Between the two cheeks of a robot's shoulder, a sloping roof has a hole through which the screws of the base gear are tightened; it needs a removable closure. Measured from its centre in the plane of the roof, the hole is 81 mm long down the slope and 65.6 mm wide, with large rounded corners. M3 threads, right through the 5 mm roof, lie in those corners at ±39 mm along the slope and ±26 mm across. The cheeks are 68 mm apart and meet the roof in cast corners of R2, and a stop bar fitted later passes 6.8 mm above the roof. The lid carries nothing and keeps dust and dropped screws out of a dry indoor machine. Make 400 a year, to match a painted arm.

A flat plate is enough, since the roof is flat and nothing loads it. It is laser cut from 1.5 mm aluminium 5052-H32, milled to a bevel under both long edges, deburred and painted. With a button head of 1.65 mm on top it stands 3.2 mm high, under the bar's 6.8 mm.

The lid is 88 × 66 mm. Lengthwise it laps the hole by 3.5 mm at each end. Across, the cheeks allow no more than 68 mm, and 1 mm on each side is left so that the painted plate drops in. It therefore laps the hole by only 0.2 mm at the sides, which is its weak point against dust. The R2 corners reach 2 mm in from the cheeks, and square long edges, 1 mm from the cheeks, would ride up on them by 2 − √(2² − 1²) = 0.27 mm. So that the lid lies flat, both long edges have a bevel on the underside, 1.5 mm wide and 0.5 mm high; that leaves a slit of about 0.2 mm along the hole's sides, which would let dust in. Once the lid is screwed down, and before the stop bar is fitted, a bead of silicone sealant therefore fills the 1 mm gap along each cheek; a knife cuts it when the lid has to come off.

Four Ø3.4 holes on 78 × 52 mm match the threads in the hole's corners. The plate's own corners are rounded to 5 mm.

The model, in FreeCAD:

```python
"""Shoulder lid."""

import FreeCAD as App
import Part
from FreeCAD import Vector

CLEARANCE = {2: 2.4, 2.5: 2.9, 3: 3.4, 4: 4.5, 5: 5.5, 10: 11}
LID = (88, 66, 1.5)
LID_SCREWS = (78, 52)
BEVEL = (1.5, 0.5)  # under both long edges, clear of the cast R2 corners: width, height


def corners(size):
    return [Vector(x * size[0] / 2, y * size[1] / 2, 0) for x in (-1, 1) for y in (-1, 1)]


def holes(points, d):
    return [Part.makeCylinder(d / 2, LID[2], p) for p in points]


lid = Part.makeBox(*LID, Vector(-LID[0] / 2, -LID[1] / 2, 0))
lid = lid.makeFillet(5, [e for e in lid.Edges if abs(e.CenterOfMass.z - LID[2] / 2) < 1e-6])
lid = lid.cut(holes(corners(LID_SCREWS), CLEARANCE[3]))

edge, (width, height) = LID[1] / 2, BEVEL
for side in (-1, 1):
    # a wedge that overshoots the plate
    a = Vector(-LID[0] / 2, side * (edge - 2 * width), -height)
    b = Vector(-LID[0] / 2, side * (edge + width), -height)
    c = Vector(-LID[0] / 2, side * (edge + width), 2 * height)
    wedge = Part.Face(Part.makePolygon([a, b, c, a])).extrude(Vector(LID[0], 0, 0))
    lid = lid.cut(wedge)

result = lid
Part.show(result)
```
